At the head of a stacker's fixed mast, two channel rails must be kept from twisting and spreading. Design the tie that joins them.

Coordinates: x from the truck's middle, y from its body's front face toward the forks (the bumper reaches further forward), z from the floor. The rails' backs are at x 302 on each side. They run from y 660 to 780 and end at z 2,127, with their open sides facing each other. A second mast slides up between them, so nothing may enter the space between the rails or close it at the top. In front, the space is free to y 600. Screw heads on the rails' backs start at z 2,096.

At full lift, the inner mast's upper rollers stand at z 2,050. They press each rail toward the fork side with 13 kN. The force acts inside the channel, so it twists each head with up to 0.45 kN m. Side loads reach 3.4 kN. We build 150 masts a year.

The tie can only pass in front of the rails, yet a plain bar across their front flanges would hold the heads poorly against twist. So I make it a flat U. A bar runs across the front, and two arms reach back along the rails' backs to y 765, where they are welded.

It sits at z 2,050 to 2,075, where the rollers press at full lift, and stays clear of the screw heads above.

The front bar is 25 x 25 mm. If it took the whole twist alone, 450,000 / 2,604 mm³ is 173 MPa, which S355 carries. Each arm is 38 mm wide at the corner, where the moment enters, and tapers to 14 mm at its end.

Laser-cut from one 25 mm plate, the corners have no weld. A gap of 0.3 mm a side lets the tie slide over the rails from the front before welding.

CAD program (build123d, mm):

```python
"""Top tie. x and y are the truck's; z = 0 is the tie's underside, 2,050 above the floor."""

from build123d import *

MAST_HALF = 302
MAST_Y = 660
TOP_TIE_T = 25
TOP_TIE_HALF = 340
TOP_TIE_FRONT = 635
TOP_TIE_END = 765


def outline(*corners, mode=Mode.ADD):
    """A closed outline in the open sketch; a corner's third number is its radius."""
    face = Face(Wire.make_polygon([corner[:2] for corner in corners]))
    for x, y, radius in (corner for corner in corners if len(corner) > 2):
        face = face.fillet_2d(radius, [face.vertices().sort_by_distance((x, y, 0))[0]])
    add(face if face.normal_at().Z > 0 else -face, mode=mode)


def mirrored(*corners):
    """The corners of a right half, followed by those of the left."""
    return [*corners, *((-corner[0], *corner[1:]) for corner in reversed(corners))]


with BuildPart() as tie:
    with BuildSketch():
        outline(*mirrored((TOP_TIE_HALF, TOP_TIE_FRONT, 8), (TOP_TIE_HALF, MAST_Y + 15, 20), (MAST_HALF + 14, TOP_TIE_END), (MAST_HALF + 0.3, TOP_TIE_END), (MAST_HALF + 0.3, MAST_Y)))
    extrude(amount=TOP_TIE_T)

result = tie.part
```
